Dusty air has to rise from a robot's sweeping hood to its dust box, under a suction of up to 15 kPa. All heights are from the inside of the hood's roof, on one vertical axis. The hood is extruded aluminium with a 4 mm roof and a 32 mm hole. At 86 to 90 the way passes a steel plate with a 35 mm hole. The dust box's socket, 40 mm in bore, opens downward at 198 and ends at 216; a foam sleeve, 32 mm inside, 45 outside and 16 long, seals it and takes up misalignment. Inside the box the air goes on through a pipe of 27.4 mm at its narrowest. The box is lifted off often. Make 3,000 a year.

A straight piece of tube does this, sawn to 210 mm and deburred inside and out at both ends, with no further shaping. I choose 6063-T6, the usual extruded alloy, because it can be welded to the aluminium hood.

The outside is 32 mm to fit the hood's hole. At 32 mm the hole leaves no play, and an extruded tube can be a few tenths over size and then wouldn't go in, so I ask the hood's designer to open the hole to 32.5 mm; the welding jig then holds the tube upright. The foot ends flush with the inside of the roof, so nothing sticks into the airstream to catch fluff, and the weld runs round the outside. In the steel plate the tube has 1.5 mm all round.

The wall is 2 mm. That leaves a 28 mm bore, slightly wider than the pipe that follows, so the duct is not the narrowest place.

The top ends 6 mm below the socket's ceiling. With the foam sleeve flush with the tube's end, 12 mm of it lies inside the socket, and the box can be lifted straight off.

CAD program (FreeCAD, mm):

```python
"""Duct. From the sweeping hood up to the dust box; the inside of the hood's roof, from which the brief measures, is at z = 69"""

import FreeCAD as App
import Part
from FreeCAD import Vector

FLOOR = 3  # top of the floor plate, on which the robot stands
DRY_D = 62
SWEEP = 1  # the vanes of the hood's roller, which is DRY_D across, reach this far below the floor, and bend
DRY_Z = FLOOR + DRY_D / 2 - SWEEP
DUCT_D = 32
DUCT_FOOT = DRY_Z + 36
DUCT_TOP = 279

duct = Part.makeCylinder(DUCT_D / 2, DUCT_TOP - DUCT_FOOT, Vector(0, 0, DUCT_FOOT))
duct = duct.cut(Part.makeCylinder((DUCT_D - 4) / 2, DUCT_TOP, Vector(0, 0, DRY_Z)))

result = duct
Part.show(result)
```
